The welded base frame of a bench machine needs uprights between its lower and upper side members. Both members are steel tube 40 mm square with 4 mm outer corners, and their facing sides are 187 mm apart. Two uprights stand on each side, 660 mm apart between their middles. Each of the four uprights carries about 300 N of dead weight. When the machine's moving gantry stops hard, it also takes 270 N sideways at its top, along the side members, and any sway there spoils accuracy. It works indoors, is painted with the frame, and 800 are needed a year.

Strength is no issue here; sway is. I use 40 x 40 x 2 tube in S235, the same width as its neighbours, so the sides lie flush for welding. Its second moment is (40⁴ - 36⁴)/12 = 73,000 mm⁴, or 69,000 mm⁴ with its round corners. If its ends could not turn, 270 N would move the top by FL³/12EI = 0.01 mm. But the welds turn with the side members, which are the same tube and bend over the S = 660 mm between uprights. That adds about FL²S/12EI = 0.036 mm, so the top moves nearly 0.05 mm. It springs back once the gantry stands, and no part should be placed before then. A 20 x 20 x 2 upright would itself bend about ten times as far, and the top would move about 0.14 mm.

The piece is sawn square to 187 mm, with no other shaping of the ends. Welding closes both ends, so a 6 mm hole halfway up one side lets the hot air out.

CAD program (FreeCAD, mm):

```python
"""Leg tube."""

import FreeCAD as App
import Part
from FreeCAD import Vector

UNDERSIDE = 15
SHEET = 1.5
TUBE, TUBE_WALL, TUBE_R = 40, 2, 4
FLOOR_TOP, PAD = UNDERSIDE + SHEET, 12
BED_Z = 295.5
LEG_LENGTH = BED_Z - PAD - 2 * TUBE - FLOOR_TOP


def rounded_box(length, width, height, r):
    """A bar along z, centred on the axis, with its long edges rounded."""
    box = Part.makeBox(width, height, length, Vector(-width / 2, -height / 2, 0))
    return box.makeFillet(r, [e for e in box.Edges if e.BoundBox.ZLength > length / 2])


def box_tube(length, width, height, wall, r):
    outside = rounded_box(length, width, height, r)
    inside = rounded_box(length, width - 2 * wall, height - 2 * wall, r - wall)
    # vent for welding
    vent = Part.makeCylinder(6 / 2, wall + 2, Vector(-width / 2 - 1, 0, length / 2), Vector(1, 0, 0))
    return outside.cut(inside).cut(vent)


length = LEG_LENGTH

result = box_tube(length, TUBE, TUBE, TUBE_WALL, TUBE_R)
Part.show(result)
```
